On a model car's nose, this cover closes the front springs in and carries the front of a removable body shell, about 0.2 N, on two steel pads at x 10.7, y ±3.6, z 28.5 (x rearward from the front axle, y rightward, z up from the ground); the shell must lift off by hand. Below it is a bulkhead with a nose block 18.9 mm wide, front x −9.45, z 12.3 to 18.7, and two columns at (12,±12) with tops at z 18.7, through which M2 screws come up to z 29.5. Arms leave at both sides between x −4.8 and 3, rising to z 17.5 at y ±11, and their fingers inside reach y ±9.4 and slope up from z 23.4 to 25.4; indoor use, 100 a year.

The shell has to come off by hand and weighs little, so magnets hold it. Two 6 x 3 mm magnets sit in pockets under a 0.8 mm skin, right below the steel pads. The top lies at z 28.4, just under them.

It is a thin PLA shell, 1.4 mm thick. I print it standing on its nose, with a brim and with supports under the columns. A mould would not pay at 100 a year.

The roof slopes down to the front and leaves 0.6 mm above the arms' fingers at rest. The sides are cut away up to z 17.7 where the arms come out, 0.25 mm above their highest point. The front skirt drops over the bulkhead's nose block with 0.15 mm a side and so locates the hood.

Two solid columns take the M2 screws from below. Their holes run right through, so the tips of the present screws, which reach z 29.5, stand 1.1 mm out of the top, 1 mm higher than the pads, where they can scratch a hand or hold the shell up. I therefore ask the bulkhead's designer for screws 5 mm shorter, M2 x 20 in place of M2 x 25: they end at z 24.5, inside the columns, and still hold over 5.8 mm of thread. The rear is open.

CAD program (FreeCAD, mm):

```python
"""Hood. Its skirt comes down over the nose of the bulkhead, which locates it."""

from math import cos, radians, tan

import FreeCAD as App
import Part
from FreeCAD import Vector

SLIDE_GAP = 0.25  # a side, between printed faces that slide or slip in
PILOT_GAP = 0.15  # a side, between printed faces that locate a piece
END_GAP = 0.2  # end play of a pivot
LEAD_IN = 0.3
M2_PILOT = 1.7
NOSE_X, NOSE_W, NOSE_R, NOSE_WALL = -11, 22, 3, 1.4
COLUMN_X, COLUMN_Y, COLUMN_R, COLUMN_EDGE = 12, 12, 2.8, 0.5
HOOD_REAR = COLUMN_X + COLUMN_R
SEAM_Z, HOOD_TOP, HOOD_CREASE_X, HOOD_NOSE_Z, HOOD_EDGE = 18.7, 28.4, 7.2, 23.9, 1.3
CHIN_FRONT_Z, CHIN_REAR_Z, CHIN_EDGE = 11.6, 9.8, 0.8
MAGNET_D, MAGNET_T, MAGNET_SKIN, MAGNET_X, MAGNET_Y = 6, 3, 0.8, 10.7, 3.6  # hold the shell
PIVOT_Y = 3.2
PIVOT_Z = 10
ARM_FRONT, ARM_REAR, ARM_TOP = -4.8, 3, 17
BUMP = 3.2
SIDES = (-1, 1)


def block(xs, ys, zs):
    """A box between two values on each axis."""
    return Part.makeBox(xs[1] - xs[0], ys[1] - ys[0], zs[1] - zs[0], Vector(xs[0], ys[0], zs[0]))


def about(middle, size):
    return middle - size / 2, middle + size / 2


def round_corners(shape, x, radius):
    """Round the upright edges of a box at x."""
    edges = [e for e in shape.Edges if abs(e.CenterOfMass.x - x) < 0.01 and e.BoundBox.ZLength > 1]
    return shape.makeFillet(radius, edges)


def nose_plan():
    """Outline of bulkhead and hood, with the two screw columns."""
    nose = block((NOSE_X, HOOD_REAR), about(0, NOSE_W), (0, HOOD_TOP))
    nose = round_corners(nose, NOSE_X, NOSE_R)
    columns = block(about(COLUMN_X, 2 * COLUMN_R), about(0, 2 * (COLUMN_Y + COLUMN_R)), (0, HOOD_TOP))
    columns = round_corners(columns, COLUMN_X - COLUMN_R, COLUMN_R - 0.1)
    columns = round_corners(columns, HOOD_REAR, 0.6)
    return nose.fuse(columns).removeSplitter()


COLUMNS = [(COLUMN_X, side * COLUMN_Y) for side in SIDES]
NOSE_INSIDE = NOSE_W / 2 - NOSE_WALL
LUG_FRONT, LUG_REAR = ARM_FRONT - END_GAP, ARM_REAR + END_GAP  # faces that hold the arms


def arm_height(y, z, angle):
    """Height at y, with the arm raised by angle, of its face that lies level at z at ride height."""
    return PIVOT_Z + (z - PIVOT_Z) / cos(radians(angle)) + (y - PIVOT_Y) * tan(radians(angle))


def nose_room():
    """The inside of the hood, open to the rear."""
    front = NOSE_X + NOSE_WALL
    room = block((front, front + 2 * NOSE_W), about(0, 2 * NOSE_INSIDE), (0, HOOD_TOP))
    return round_corners(room, front, NOSE_R - NOSE_WALL)


def hood_profile(drop):
    points = [(NOSE_X, CHIN_FRONT_Z), (LUG_FRONT, CHIN_REAR_Z), (HOOD_REAR, CHIN_REAR_Z),
              (HOOD_REAR, HOOD_TOP - drop), (HOOD_CREASE_X, HOOD_TOP - drop),
              (NOSE_X, HOOD_NOSE_Z - drop)]
    outline = Part.makePolygon([Vector(x, -NOSE_W, z) for x, z in points + points[:1]])
    return Part.Face(outline).extrude(Vector(0, 2 * NOSE_W, 0))


hood = nose_plan().common(hood_profile(0)).removeSplitter()

brow = [e for e in hood.Edges
        if e.CenterOfMass.z > HOOD_NOSE_Z - 0.1
        and e.CenterOfMass.x < COLUMN_X - COLUMN_R - 0.1
        and abs(e.CenterOfMass.x - HOOD_CREASE_X) > 0.1]
hood = hood.makeFillet(HOOD_EDGE, brow)

chin = [e for e in hood.Edges
        if e.CenterOfMass.z < CHIN_FRONT_Z + 0.1
        and e.CenterOfMass.x < COLUMN_X - COLUMN_R - 0.1
        and abs(e.CenterOfMass.x - LUG_FRONT) > 0.1]
hood = hood.makeFillet(CHIN_EDGE, chin)

column_tops = [e for e in hood.Edges
               if e.CenterOfMass.z > HOOD_TOP - 0.001 and abs(e.CenterOfMass.y) > COLUMN_Y]
hood = hood.makeFillet(COLUMN_EDGE, column_tops)

hood = hood.cut(nose_room().common(hood_profile(NOSE_WALL)))
hood = hood.cut(block((LUG_FRONT, HOOD_REAR), about(0, 2 * NOSE_W),
                      (0, arm_height(NOSE_W / 2, ARM_TOP, BUMP) + SLIDE_GAP)))  # the arms come out here
hood = hood.cut(block((LUG_REAR - PILOT_GAP, HOOD_REAR), about(0, 2 * NOSE_W), (0, SEAM_Z)))

magnet_top = HOOD_TOP - MAGNET_SKIN
for side in SIDES:
    height = MAGNET_T - 0.6
    hood = hood.fuse(Part.makeCylinder(MAGNET_D / 2 + 1, height,
                                       Vector(MAGNET_X, side * MAGNET_Y, magnet_top - height)))
hood = hood.removeSplitter()
for side in SIDES:
    hood = hood.cut(Part.makeCylinder(MAGNET_D / 2 + 0.1, MAGNET_T,
                                      Vector(MAGNET_X, side * MAGNET_Y, magnet_top - MAGNET_T)))

for x, y in COLUMNS:  # for M2 x 20 screws, which end inside the columns
    base = Vector(x, y, SEAM_Z)
    hood = hood.cut(Part.makeCylinder(M2_PILOT / 2, HOOD_TOP, base))
    hood = hood.cut(Part.makeCone(M2_PILOT / 2 + LEAD_IN, M2_PILOT / 2, LEAD_IN, base))

result = hood.removeSplitter()
Part.show(result)
```
